Where a robot joint turns there is an open seam, and coolant mist and chips must stay out (IP54). Design the seal that closes it.

Datum: the face to which the joint's output flange is screwed, z = 0, Z toward the joint's housing.
- Output flange: radius 54 mm, from z = 0 to 5. It turns with that face.
- Housing: its end is at z = 2.5. From there to z = 7.5 it has a machined nose of radius 55.8 mm with a 0.4 mm chamfer, then a shoulder.
- Beyond the shoulder the housing's radius is 57.3 mm, and 58 mm along about 80° of the seam. Anything prouder than 58 mm would catch sleeves.

Flange and housing turn against each other by 175° each way at up to 150°/s. The gap along Z varies with the stack of parts, so the sealing force must not depend on it. Grease is allowed. The seal goes on before flange and housing meet. 4,500 a year.

The axial gap varies, so the ring seals on two diameters. NBR stands coolant and grease, and the profile with its lip calls for moulding.

The foot is moulded at radius 53.3 mm and stretched onto the 54 mm flange, so it grips and turns with it. It is 2 mm thick in a 2.5 mm gap, and the whole ring is 7 mm wide in 7.5 mm. That 0.5 mm of end play keeps the stack from squeezing it.

A 1 mm wall carries a lip over the housing's nose. The lip is moulded 1 mm smaller on the radius than the nose. Even if the stretched foot carries the wall outward by its 0.7 mm, 0.3 mm of squeeze remains. At 150°/s the lip rubs at only 0.15 m/s, so grease is enough.

Stretched on, the outside comes to about 57.5 mm at the foot and 57.8 mm over the lip, where 2 mm of rubber lie on the nose. That is almost flush with the housing and under 58 mm, and its corners are chamfered.

CAD program (build123d, mm):

```python
"""Seam ring."""

import math
from types import SimpleNamespace
from build123d import *

FIT = 0.02  # off the radius of a pilot
STRETCH = 0.7
BAND_W, BAND_PLAY = 7.5, 0.5  # the groove at each joint's seam, and its band's end play
BAND_T = 1
BAND_LIP = 1


def two_sizes(**rows):
    return [SimpleNamespace(**{name: pair[k] for name, pair in rows.items()}) for k in (0, 1)]


LARGE, SMALL = two_sizes(
    name=("Large", "Small"),
    r=(58, 38), wall=(4, 3), blend=(4, 3),
    end=(-63, -49), face=(-65.5, -51.5),  # the housing's end, the output face
    nose_r=(55.8, 36.3),  # the housing's end under the seam band
    crease=(-47, -35), crease_slope=(14, 10), crease_step=(0.7, 0.6),
    rim=(45, 31.5), rim_slope=(13, 11),
    branch=(75, 51), branch_r=(56, 36),
    top=(80, 60), cap_r=(56, 36.4), cap_wall=(2.4, 1.6), cap_roof=(3.4, 2), cap_edge=(3, 3), bead=(3.5, 2.5), crown=(0, 1.5),
    cap_angles=((45, 135, 225, 315), (60, 180, 300)), cap_pocket=(3.2, 4.5), pocket_d=(8.6, 6),
    dowel=(4, 3), dowel_length=(16, 12),
    # module face: pilot and screw ring
    bolt_r=(50, 31.5), bolts=(12, 6), bolt=(4, 3), bolt_depth=(8.5, 7), bolt_phase=(22.5, 42.5),
    pilot_r=(44, 26), pilot=(7, 6), branch_flange=(12, 9.5),
    # shelf that carries the drive, and bosses for the cap's posts
    shelf=(-34.5, -30), shelf_t=(8, 6), skirt_r=(54.4, 35.2), boss=(34, 23.5), boss_r=(3.7, 3.2), post=(40, 30), post_screw=(3, 2.5),
    # output flange and cable tube
    flange_r=(54, 34.8), flange_t=(5, 4), well_r=(30, 17), hub_bolt_r=(23.5, 10.5), hub_bolts=(8, 6), hub_bolt=(5, 3),
    tube_r=(9.5, 5.5), tube_bore=(8, 4.25), tube_collar=(12, 7.5),
    # crossed roller bearing, which the gear's maker supplies with it; it may be tilted by a third of its static moment rating
    seat=(-59.5, -47.5), cup=(-41, -35), race_r=(32, 16.5), roller_d=(5, 3), row=(-47.5, -39), tilt=(220, 41), bearing_r=(45, 26.5), tie_head=(-53, -43), tie_length=(50, 40),
    # strain wave gear
    gear=(25, 14), pitch_r=(31.75, 17.8), spline_r=(44, 25), spline_w=(10, 6), tie_r=(40, 22), o_ring=(70, 38), cord=(1, 0.6),
    cup_boss_r=(20, 11.5), cup_boss=(5, 3), cup_bolt_r=(15, 8.5), cam_hub_r=(17, 11), cam_hub=(6, 5), cam_bore=(12, 7.25), cam_flat=(11.4, 6.85), cam_neck_r=(14, 8.5),
    case_r=(46, 28), case_bore=(32.75, 18.5), lug_r=(53.9, 34.7), scallop_at=(53, 40),
    # motor
    floor=(-9, -11), stator_r=(42.5, 25), gap_r=(31.5, 17.5), rotor_bore=(25.5, 13), stack=(6.5, 3), stack_l=(18, 8), overhang=(1, 2), winding=(5.5, 4), lead_d=(2, 1.4), motor_amps=(9.4, 1.6),
    ball_bearing=("6805", "6802"), journal_r=(12.5, 7.5), ball_r=(18.5, 12), ball_w=(7, 5), shaft_bore=(10, 6),
    front_bearing=(-4.5, -7), seal_r=(17.5, 11.5), seal_w=(4, 3), retainer_r=(21.5, 15),
    # pin brake
    brake=(27, 16), brake_t=(2, 1.5), brake_bore=(21, 14.5), brake_r=(27, 17.5), tooth_r=(32, 22), clutch_r=(17.5, 11.5), clutch_screw=(8, 5),
    spring_t=(1.7, 0.5), spring_strip=(0.5, 0.25), spring_turns=(2, 1), spring_waves=(3, 4), spring_free=(5.2, 2.2), spring_force=(245, 34), spring_shim=(0.3, 0),
    plate=(35, 21.6), plate_t=(8.6, 6.6), pin_at=(29.5, 20), pin_d=(4, 3), coil_d=(16, 12), coil_l=(20, 16), coil_thread=(10, 8),
    # encoders and drive board
    ring_r=(18, 12), steady_bore=(9, 5), steady_r=(12, 7.5), steady_w=(4, 3),
    board_r=(45, 27.5), board_post_r=(37, 21.5), board_post=(12, 10), bundle_r=(3.2, 2.1), leg_bow=(2.5, 0.5), mount_z=(32.3, 18), mount_angle=(15, 0),
    inner_socket=((37.5, 272, 178), (14, 0)), outer_socket=((22.5, 12), (21, 0)), motor_socket=((14, 90, 180), (17.5, 90)),  # radius, angle, turn
    brake_socket=((14.5, 180), (12, 251, 19)), encoder_socket=((38, 301.5, 58.5), (18.5, 270)),
    # ratings at the joint: the gear's limits for average and for repeated peak torque, and degrees a second
    rated=(133, 13.5), peak=(207, 34), speed=(150, 180),
)
FLOOR_T = 9
RING_W = 3
BOARD_T = 1.6
CUP_PILOT = 1.5
LINING_T = 0.5
READER = (15, 7, 8)
READER_GAP = 0.4
for m in (LARGE, SMALL):
    m.flange_rim, m.flange_top = m.face + m.flange_t, m.seat + 1
    m.spline = m.floor - m.spline_w
    m.dog_z = m.spline - m.cam_hub / 2
    m.roller = m.roller_d / math.sqrt(2)
    m.cup_seat, m.floor_top, m.retainer = m.cup - CUP_PILOT, m.floor + FLOOR_T, m.front_bearing + m.ball_w
    m.spring_seat = m.brake + m.brake_t + LINING_T
    m.clutch = m.spring_seat + m.spring_shim + m.spring_t
    m.plate_r, m.plate_top = m.stator_r + 0.5, m.plate + m.plate_t
    m.steady = m.plate_top + 1
    m.tail, m.tube_end = m.steady - 0.4, m.steady + m.steady_w + 1 + RING_W
    m.tie_post = -m.bundle_r - 1.8
    m.board = m.plate_top + m.board_post
    m.board_top = m.board + BOARD_T
    m.reader_y, m.reader_z = -(m.ring_r + READER_GAP + READER[1] / 2), m.tube_end - READER[2]  # its top is level with the output ring's in both sizes
    m.reader_land = round(m.reader_z - m.plate_top, 3)
    m.lead_r = (m.stator_r + m.case_r) / 2 - 0.2
    m.lead_z = m.stack + m.stack_l + m.winding / 2
    m.dowel_floor, m.slot_w, m.slot_depth = m.branch_r - 2 - m.dowel_length, m.dowel + FIT, m.pilot - 1
    m.boss_bore = m.case_r + 0.5
    m.scallop_r = m.scallop_at - m.case_r - 0.1


def section(*corners):
    """Half section about Z through (r, z) corners; a third number chamfers the corner."""
    points = []
    for k, corner in enumerate(corners):
        here = Vector(corner[:2])
        sides = (corners[k - 1], corners[(k + 1) % len(corners)])
        points += [here + (Vector(side[:2]) - here).normalized() * corner[2] for side in sides] if len(corner) > 2 else [here]
    with BuildSketch(Plane.XZ, mode=Mode.PRIVATE) as sketch:
        with BuildLine():
            Polyline(*points, close=True)
        make_face()
    return sketch.sketch


m = LARGE

foot, outer, lip = m.flange_r - STRETCH, m.nose_r + BAND_T, m.nose_r - BAND_LIP
heel, top = m.end - m.face - BAND_PLAY, BAND_W - BAND_PLAY
with BuildPart() as band:
    revolve(section((foot, 0, 0.3), (outer, 0, 0.4), (outer, top, 0.3), (m.nose_r + 0.3, top), (lip, top - 1.5), (lip, top - 1.8), (m.nose_r, top - 3.2), (m.nose_r, heel), (foot, heel)), Axis.Z)

result = band.part
```
